Some buyers will add an aerial to their spraying drone. We want a mounting for it on each side's landing-gear rail from the start, 1,000 a year.

Datum: the rail's axis, which is horizontal; x points outward from the craft, y up.
- Rail: 18 mm tube, slid in from one end before the gear is closed. Between its tank clamps, 56 mm of length is free.
- Tank wall: 15 mm inboard of the rail's axis, measured square to the wall, which leans 21.5° from vertical and comes outward below the rail.
- Aerial: a 6 mm threaded stud with a nut behind the wall. Its seat is at x = 31, y = -7.3, and it points outward and up, 49° above horizontal.

The aerial weighs about 12 g. The mounting must not turn on the rail when someone knocks it. It should weigh little, since most craft will carry it empty. It gets sun, mud and spray.

Light load, odd angle and a thousand a year: that points to a hollow moulding. I use PA6-GF30, drawn along the rail, so that the slanted seat is simply one side of the profile and needs no slide.

The part is 32 mm long and fits the free stretch of rail. A ring about 23 mm across surrounds the tube and stays inside the 15 mm to the tank. Its bore tapers from 18.65 to 18.05 mm. The narrow end centres the part, and the wedge of space takes adhesive, which stops it from turning.

The walls are about 2.4 mm thick. One end is open, so fingers can reach the aerial's nut, and the other is closed by a floor that stiffens the box. Corners inside are rounded. The 6.5 mm hole is drilled square to the slanted face, since a core pin at that angle would need a slide of its own.

The body reaches 45 mm below the rail's axis.

The part in build123d (millimetres):

```python
"""Rail holder."""

import functools
from collections import namedtuple
from math import radians, tan
from build123d import *

Bore = namedtuple("Bore", "at along d depth thread", defaults=[0])
PITCH = {2: 0.4, 2.5: 0.45, 3: 0.5, 4: 0.7, 5: 0.8, 6: 1, 8: 1.25}
LEG_D = 18
HOLDER_L = 32
HOLDER_WALL, HOLDER_CORNER, HOLDER_FILLET = 2.4, 1.7, 1.2  # the hollow's corners along the rail, and at its floor
HOLDER_SHAPE = [(-9, 9, 5), (9, 12, 5), (42, -17, 3), (43, -30, 3), (30, -46, 3), (14, -33, 3), (-7, -11, 5)]


def outline(points, plane=Plane.XY):
    """A closed sketch through points (x, y), or (x, y, radius) at a rounded corner."""
    if sum(a[0] * b[1] - a[1] * b[0] for a, b in zip(points, [*points[1:], points[0]])) < 0:
        points = points[::-1]
    with BuildSketch(plane) as sketch:
        Polygon(*(p[:2] for p in points), align=None)
        for x, y, radius in (p for p in points if len(p) == 3):
            fillet(sketch.vertices().sort_by_distance((x, y, 0))[0], radius)
    return sketch.sketch


def cone(d0, d1, start, end):
    way = Vector(end) - Vector(start)
    return Solid.make_cone(d0 / 2, d1 / 2, way.length, Plane(start, z_dir=way))


def drills(bores):
    """The room that each hole takes: its thread at the major diameter, the core beyond it and the drill's point."""
    rooms = []
    for at, along, d, depth, thread in bores:
        core = (d - PITCH[d]) / 2 if thread else d / 2
        wall = [(d / 2, thread), (core, thread)] if 0 < thread < depth else [(d / 2, depth)] if thread else []
        side = [(0, 0), (d / 2, 0), *wall, (core, depth), (0, depth + core / tan(radians(59)))]
        section = Face(Wire.make_polygon([(r, 0, z) for r, z in side]))
        rooms.append(Plane(at, z_dir=along).location * Solid.revolve(section, 360, Axis.Z))
    return rooms


HOLDER_BORE = Bore((31, -7.3, HOLDER_L / 2), (-0.66, -0.751, 0), 6.5, 5)


def holder_room():
    with BuildPart() as part:
        with BuildSketch():
            add(outline([corner[:2] for corner in HOLDER_SHAPE]))
            offset(amount=-HOLDER_WALL - HOLDER_CORNER, kind=Kind.INTERSECTION)
            Circle(LEG_D / 2 + HOLDER_WALL + HOLDER_CORNER, mode=Mode.SUBTRACT)
            offset(amount=HOLDER_CORNER)
        extrude(amount=HOLDER_L - HOLDER_WALL, taper=0.6)
        fillet(part.faces().sort_by(Axis.Z)[-1].edges(), HOLDER_FILLET)
    return part.part


@functools.cache
def holder_moulding():
    """The rail runs along z, from the open end. The hole for an optional aerial is drilled afterwards."""
    with BuildPart() as part:
        extrude(outline(HOLDER_SHAPE), HOLDER_L, taper=0.6)
        add(cone(23.4, 22.6, (0, 0, 0), (0, 0, HOLDER_L)))
        add(holder_room(), mode=Mode.SUBTRACT)
        add(cone(LEG_D + 0.05, LEG_D + 0.65, (0, 0, 0), (0, 0, HOLDER_L)), mode=Mode.SUBTRACT)
    return part.part


with BuildPart() as part:
    add(holder_moulding())
    add(drills([HOLDER_BORE._replace(at=tuple(Vector(HOLDER_BORE.at) - Vector(HOLDER_BORE.along)))]), mode=Mode.SUBTRACT)

result = part.part
```
